Closes the gear side of a 40 × 20 mm servo body. Datum: output axis and the seam below the cover; x runs along the body, whose middle is x = 10.
- Ball bearing 10 mm outside, 3 mm wide, 8.6 to 11.6 mm above the seam. A 6 mm shaft passes out through it to a 19 mm horn at 13.0 mm. Three M2 screws stand 1.1 mm out below the horn, on a 15 mm circle, and turn with it.
- Two knurled bushes, 4.08 × 1.7 mm, at x = 11 and 20, from 8.3 mm up; 178 and 61 N sideways.
- Gears inside: 17.25 mm across at x = 0 up to 5.3 mm; 14.75 mm at x = 11 up to 8.1 mm, and at x = 20 up to 1.7 mm.
- A 37.9 × 17.9 mm lip on the case below enters by 1 mm, and by 2.2 mm beyond x = 6.5.
- Four 2 mm case screws at x = −7.75 and 27.75, y = ±7.75, heads seated at 9.1 mm.
- A bracket lies on a face at 7.2 mm, held by M2 screws and 4 mm nuts at x = 32.75, y = ±7.75, 52 N each. Other sides should take the same 15.5 mm screw pair.
- 30,000 a year. Light, indoor use.

Bearing, bushes, screws and bracket all need seats in one light part, so I mould it in PA6-GF30. The mould parts just under the flange's rounded edge, and the walls are drafted 0.6 degrees both ways from there.

Walls are about 1 mm thick, which leaves the 17.25 mm gear its room in a 20 mm body. The roof is 1.5 mm.

The bearing seat is 9.96 mm, a light press. Its shoulder touches only the outer ring. Each bush sits in a 6.2 mm boss with a 4 mm hole.

The bracket's face is a flange of 50.5 × 30 × 1.2 mm with twelve 2.2 mm holes, so a bracket fits on any side. Ribs 1.2 mm high on its inner face form 4.15 mm slots that keep the nuts from turning. Corner notches sink the case screws' heads below the roof. The shaft leaves through a 6.4 mm hole in a low boss, 0.3 mm under the horn.

CAD program (build123d, mm):

```python
"""Front cover. The origin is on the output axis, 7.6 mm below the seam; z points to the horn."""

import math
from collections import namedtuple
from build123d import *

CASE_L, CASE_W, CASE_R = 40, 20, 1
CASE_MID = 10                       # the case's middle, from the output shaft
DRAFT = 0.6
FRONT_ROOF = 18.5
FRONT_SEAM = 7.6
ROOF_EDGE, FLANGE_EDGE = 0.4, 0.3
COVER_WALL = 1
MIDDLE_WALL = 1.1
ROOF = 1.5
ROOM_R = 0.2
BOSS_D, BOSS_TOP, SHAFT_HOLE = 12.4, 20.3, 6.4
DIMPLE_X, DIMPLE_D, DIMPLE_DEPTH, PIP_D = 15.5, 2.4, 0.5, 0.8
CASE_SCREW_X, PAIR = 35.5, 15.5     # PAIR: between any two holes that take one bracket lip
NOTCH_R, NOTCH_FLOOR = 2.1, 16.7    # corner notches for the case screws' heads
POST_R, POST_CAP_R = 2, 3.1         # screw posts, and their caps under the notches
M2_CLEAR = 2.2
SCREW_BORE = 2.1
LEAD = 0.3                          # lead-in chamfers
FLANGE_L, FLANGE_W, FLANGE_R, FLANGE_T = 50.5, 30, 9, 1.2
FLANGE_Z = 14.8                     # outer face, on which the bracket lies
PARTING_Z = FLANGE_Z - FLANGE_EDGE  # the cover's walls are drafted both ways from here
CABLE_NOTCH, LUG_R = 6.5, 0.5
SIDE_ROWS, END_ROWS, SIDE_GAP = 25, 45.5, 5
TRAP_W, RIB_W, RIB_H = 4.15, 1.3, 1.2           # traps for ISO 4032 M2 nuts
SIDE_HOLES = [(CASE_MID + s * (SIDE_GAP / 2 + k * PAIR), t * SIDE_ROWS / 2) for s in (-1, 1) for k in (0, 1) for t in (-1, 1)]
END_HOLES = [(CASE_MID + s * END_ROWS / 2, t * PAIR / 2) for s in (-1, 1) for t in (-1, 1)]
CASE_SCREWS = [(CASE_MID + s * CASE_SCREW_X / 2, t * PAIR / 2) for s in (-1, 1) for t in (-1, 1)]
Gear = namedtuple("Gear", "module teeth shift tip")
SHIFT = 0.4
PINION_1 = PINION_2 = Gear(0.3, 12, SHIFT, 4.4)
WHEEL_1 = WHEEL_2 = WHEEL_3 = Gear(0.3, 48, -SHIFT, 14.75)
PINION_3 = Gear(0.4, 13, SHIFT, 6.3)
OUTPUT = Gear(0.4, 42, -SHIFT, 17.25)


def centres(a, b):
    return a.module * (a.teeth + b.teeth) / 2


MIDDLE_X = centres(OUTPUT, PINION_3)
SECOND_X = MIDDLE_X + centres(WHEEL_3, PINION_2)
TOP_PLAY = 0.2
WHEEL_3_W = 2.5
WHEEL_3_Z = 13.2
GEARS_TOP = WHEEL_3_Z + WHEEL_3_W
BUSH_D = 4
BUSH_L = 1.7
BUSH_BOSS_D = 6.2
BUSH_Z = GEARS_TOP + TOP_PLAY
Bearing = namedtuple("Bearing", "bore outer width inner_land outer_land")
BEARING = Bearing(6, 10, 3, 7.2, 8.8)           # MR106ZZ: 218 N static, against 20 N from the output gear at stall
UPPER_Z = 16.2
BEARING_RELIEF = 0.2
SEAT_PRESS = 0.04
SLOPE = math.tan(math.radians(DRAFT))
FROM_BASE = (Align.CENTER, Align.CENTER, Align.MIN)


def up(z):
    return Plane.XY.offset(z)


def down(z):
    return Plane((0, 0, z), x_dir=(1, 0, 0), z_dir=(0, 0, -1))


def disc(d, x=0):
    with BuildSketch() as sketch:
        with Locations((x, 0)):
            Circle(d / 2)
    return sketch.sketch


def half_section(points):
    """A turned shape's section from (diameter, z) points, to be revolved about z."""
    with BuildSketch(Plane.XZ) as sketch:
        Polygon(*[(d / 2, z) for d, z in points], align=None)
    return sketch.sketch


def drafted(plane, outline, height):
    """The outline, extruded from the plane with the mould's draft."""
    with BuildPart() as prism:
        extrude(outline, height, dir=(0, 0, 1))
        draft(prism.faces().filter_by(Plane.XY, reverse=True), Plane.XY, DRAFT)
    return plane * prism.part


def case_outline():
    with BuildSketch() as sketch:
        with Locations((CASE_MID, 0)):
            RectangleRounded(CASE_L, CASE_W, CASE_R)
    return sketch.sketch


def corners(r):
    """The case's four corners, out to r round each case screw."""
    reach = 4
    with BuildSketch() as sketch:
        with Locations((CASE_MID, 0)):
            with GridLocations(CASE_SCREW_X + 2 * reach, PAIR + 2 * reach, 2, 2):
                RectangleRounded(2 * (reach + r), 2 * (reach + r), r)
    return sketch.sketch


def sharp(sketch):
    """The vertices at which an outline has a corner."""
    ends = [(edge @ k, edge % k) for edge in sketch.edges() for k in (0, 1)]

    def turns(vertex):
        ways = [way for point, way in ends if (point - Vector(vertex)).length < 1e-4]
        return ways[0].cross(ways[-1]).length > 0.05
    return [vertex for vertex in sketch.vertices() if turns(vertex)]


def room(wall, post):
    """The inside of the case, between its walls and screw posts."""
    with BuildSketch() as sketch:
        with Locations((CASE_MID, 0)):
            Rectangle(CASE_L - 2 * wall, CASE_W - 2 * wall)
        add(corners(post), mode=Mode.SUBTRACT)
        fillet(sharp(sketch), ROOM_R)
    return sketch.sketch


def screw_bores(waist, mouth):
    """The case screws' holes, which widen from z = waist to z = mouth."""
    length = abs(mouth - waist)
    with BuildPart() as bores:
        with Locations((up if mouth > waist else down)(waist)):
            with Locations(CASE_SCREWS):
                Cone(SCREW_BORE / 2, SCREW_BORE / 2 + length * SLOPE, length, align=FROM_BASE)
    return bores.part


def flange_outline():
    with BuildSketch() as sketch:
        with Locations((CASE_MID, 0)):
            RectangleRounded(FLANGE_L, FLANGE_W, FLANGE_R)
            with GridLocations(2 * CASE_L - COVER_WALL, 0, 2, 1):
                Rectangle(CASE_L, CABLE_NOTCH, mode=Mode.SUBTRACT)
        fillet([v for v in sharp(sketch) if abs(v.X - CASE_MID) > CASE_L / 2], LUG_R)
        with Locations(SIDE_HOLES + END_HOLES):
            Circle(M2_CLEAR / 2, mode=Mode.SUBTRACT)
    return sketch.sketch


def flange(plane):
    """It grows inward from its outer face, whose edge is rounded."""
    with BuildPart() as plate:
        extrude(flange_outline(), FLANGE_T, dir=(0, 0, 1))
        rim = plate.faces().sort_by(Axis.Z)[0].outer_wire().edges()
        fillet([edge for edge in rim if abs(edge.center().Y) > 1], FLANGE_EDGE)
    return plane * plate.part


def nut_traps():
    """The ribs on a flange's inner face: one each side of every hole."""
    pad, root = TRAP_W + 2 * RIB_W, 0.1
    rows = [(x, 0) for x, y in SIDE_HOLES if y > 0]
    with BuildSketch() as sketch:
        with Locations(rows):
            Rectangle(pad, FLANGE_W + 1)
        with Locations((CASE_MID, 0)):
            with GridLocations(2 * CASE_L - 2 * CASE_R, 0, 2, 1):
                Rectangle(CASE_L, PAIR + pad)
        with Locations(rows):
            with GridLocations(0, 2 * CASE_W - 2 * root, 1, 2):
                Rectangle(TRAP_W, CASE_W, mode=Mode.SUBTRACT)
        with Locations((CASE_MID, 0)):
            with GridLocations(2 * CASE_L - 2 * root, PAIR, 2, 2):
                Rectangle(CASE_L, TRAP_W, mode=Mode.SUBTRACT)
            with GridLocations(CASE_L, CASE_W, 2, 2):
                Circle(CASE_R)
        add(flange_outline(), mode=Mode.INTERSECT)
    return sketch.sketch


ceiling, seat_top = FRONT_ROOF - ROOF, UPPER_Z + BEARING.width
cap = NOTCH_FLOOR - FLANGE_T
pins = [(MIDDLE_X, 0), (SECOND_X, 0)]
with BuildPart() as cover:
    extrude(up(PARTING_Z) * case_outline(), FRONT_ROOF - PARTING_Z, taper=DRAFT)
    extrude(up(NOTCH_FLOOR) * corners(NOTCH_R), FRONT_ROOF, mode=Mode.SUBTRACT)
    fillet(cover.edges().group_by(Axis.Z)[-1], ROOF_EDGE)
    extrude(down(PARTING_Z) * case_outline(), PARTING_Z - FRONT_SEAM, taper=DRAFT)
    add(flange(down(FLANGE_Z)))
    extrude(down(FLANGE_Z - FLANGE_T) * nut_traps(), RIB_H)
    extrude(up(FRONT_ROOF) * disc(BOSS_D), BOSS_TOP - FRONT_ROOF, taper=3)
    fillet(cover.edges().group_by(Axis.Z)[-1], ROOF_EDGE)
    # gear room
    add(drafted(up(FRONT_SEAM), room(COVER_WALL, POST_R), cap - FRONT_SEAM), mode=Mode.SUBTRACT)
    extrude(up(cap) * room(MIDDLE_WALL, POST_CAP_R), ceiling - cap, dir=(0, 0, 1), mode=Mode.SUBTRACT)
    # bearing seat; its shoulder touches the outer ring only
    extrude(up(UPPER_Z) * disc(BOSS_D), ceiling - UPPER_Z)
    seat = BEARING.outer - SEAT_PRESS
    revolve(half_section([(0, UPPER_Z), (seat + 2 * LEAD, UPPER_Z), (seat, UPPER_Z + LEAD), (seat, seat_top),
                          (BEARING.outer_land, seat_top), (BEARING.outer_land, seat_top + BEARING_RELIEF),
                          (SHAFT_HOLE, seat_top + BEARING_RELIEF), (SHAFT_HOLE, BOSS_TOP), (0, BOSS_TOP)]), Axis.Z, mode=Mode.SUBTRACT)
    # bosses for the pin bushes
    foot = BUSH_Z + 0.1
    with Locations([(x, y, foot) for x, y in pins]):
        Cylinder(BUSH_BOSS_D / 2, ceiling - foot, align=FROM_BASE)
        Cylinder(BUSH_D / 2, BUSH_Z + BUSH_L - foot, align=FROM_BASE, mode=Mode.SUBTRACT)
        Cone(BUSH_D / 2 + 0.2, BUSH_D / 2, LEAD, align=FROM_BASE, mode=Mode.SUBTRACT)
    with Locations((DIMPLE_X, 0, FRONT_ROOF - DIMPLE_DEPTH)):
        Cone(DIMPLE_D / 2 - 0.2, DIMPLE_D / 2, DIMPLE_DEPTH, align=FROM_BASE, mode=Mode.SUBTRACT)
        Cylinder(PIP_D / 2, DIMPLE_DEPTH / 2, align=FROM_BASE)
    add(screw_bores(NOTCH_FLOOR, FRONT_SEAM), mode=Mode.SUBTRACT)

result = cover.part
```
